Oil at up to 230 bar must not escape from the flat joint between a pump's body and its end cover, which bolts clamp metal to metal. The body has a closed groove, 2.5 mm wide and 1.6 mm deep, shaped like a racetrack: its outer wall runs at 16.05 mm radius about two centres 19.5 mm apart, joined by straight sides. Design the seal that lies in it, for mineral oil from -20 to +80 °C and pressure from inside the loop; each pump has two such joints, so 40,000 are needed a year.

A static joint with a closed groove needs only a plain rubber loop. Nitrile stands mineral oil at these temperatures, and a two-plate mould forms the loop without a splice.

The free height is 2 mm. Clamping the cover down to the metal leaves 1.6 mm, a squeeze of 20%.

At 1.6 mm wide, the section fills 3.2 of the groove's 4 mm², so the squeezed rubber has somewhere to go. The loop follows the outer wall, where pressure would push it anyway; it doesn't have to stretch or shift when the pump is first loaded.

The part in FreeCAD (millimetres):

```python
"""Body seal. At its free height: the cover squeezes it."""

import FreeCAD as App
import Part
from FreeCAD import Vector

MOUNT_Y = 71.9
SHAFT_Y = MOUNT_Y / 2 - 26.2
GROOVE_R = 14.8
GROOVE_W = 2.5
BODY_SEAL_W = 1.6
BODY_SEAL_H = 2


def slot_face(length, across):
    """A slot along Y; length is between the arc centres."""
    y = length / 2
    r = across / 2
    edges = [
        Part.LineSegment(Vector(r, -y, 0), Vector(r, y, 0)),
        Part.Arc(Vector(r, y, 0), Vector(0, y + r, 0), Vector(-r, y, 0)),
        Part.LineSegment(Vector(-r, y, 0), Vector(-r, -y, 0)),
        Part.Arc(Vector(-r, -y, 0), Vector(0, -y - r, 0), Vector(r, -y, 0)),
    ]
    return Part.Face(Part.Wire([edge.toShape() for edge in edges]))


def body_seal_outline(width):
    """A loop along the groove's outer wall, where the pressure pushes the seal."""
    across = 2 * GROOVE_R + GROOVE_W
    outer = slot_face(2 * SHAFT_Y, across)
    inner = slot_face(2 * SHAFT_Y, across - 2 * width)
    return outer.cut(inner).Faces[0]


outline = body_seal_outline(BODY_SEAL_W)
height = BODY_SEAL_H

result = outline.extrude(Vector(0, 0, height))
Part.show(result)
```
